Toothed belts on a robot run over small wheels, and a ring at each end of a wheel keeps the belt on. Design that ring.

- Wheel: aluminium, with a spigot of 38.08 mm diameter and at least 1.5 mm length at each end. The toothed tread between them is 45.8 mm in diameter and 26 mm wide. Datum: the tread's end face.
- Belt: 25 mm wide; its back runs 24.9 mm from the axis. It may wander sideways and push with about 80 N.
- The ring must stay on without screws, at up to 800 rpm.
- A fixed face lies 1 mm beyond the spigot's end. A tension screw's tip can come within 25.7 mm of the axis, when the wheel's slide is drawn to the end of its slots.
- The belt's edge must not be cut.
- Eight per robot: 1,600 a year.

The ring fills the shortest spigot's length, so it is 1.5 mm thick and keeps the full 1 mm from the fixed face. Its bore is 38.00 mm, 0.08 under the spigot, and it is pressed on. The hoop stress is at most 0.08 / 38 × 69,000 = 145 MPa, well below the yield of 6061-T6. Ring and wheel are both aluminium, so warmth does not loosen the fit.

The outside diameter is 51.8 mm. The rim stands 1 mm above the belt's back. With nothing under the tension screw's head, its tip reaches 0.2 mm inside the rim at the end of the slots and would score it. A rim low enough to clear the tip by 0.5 mm would stand only 0.3 mm above the belt's back, too little to hold a wandering belt. So the rim keeps its height, and the designer of the wheel's slide is asked for a 1.6 mm washer under that screw's head. The tip then comes no nearer than 27.3 mm to the axis, which leaves 1.4 mm between tip and rim. On the belt's side the face is flat to 47.8 mm diameter, then falls back 0.5 mm toward the rim. A wandering belt is led in by this slope and does not meet a sharp edge.

At 1,600 a year it is turned and bored on the bar's end and parted off, then tumbled and anodised.

CAD program (CadQuery, mm):

```python
"""Flange."""

import math
import cadquery as cq

BELT_PITCH = 10
CORD = 0.93
CROSS_TEETH = 15
CROSS_PULLEY_R = round(CROSS_TEETH * BELT_PITCH / math.tau - CORD, 1)
IDLER_R = CROSS_PULLEY_R
RIM = 3
RIM_T = 1.5
FLANGE_BORE = 38

FLANGE_PROFILE = [(FLANGE_BORE / 2, 0), (IDLER_R + 1, 0), (IDLER_R + RIM, 0.5), (IDLER_R + RIM, RIM_T), (FLANGE_BORE / 2, RIM_T)]

result = cq.Workplane("XZ").polyline(FLANGE_PROFILE).close().revolve(360, (0, 0, 0), (0, 1, 0))
```
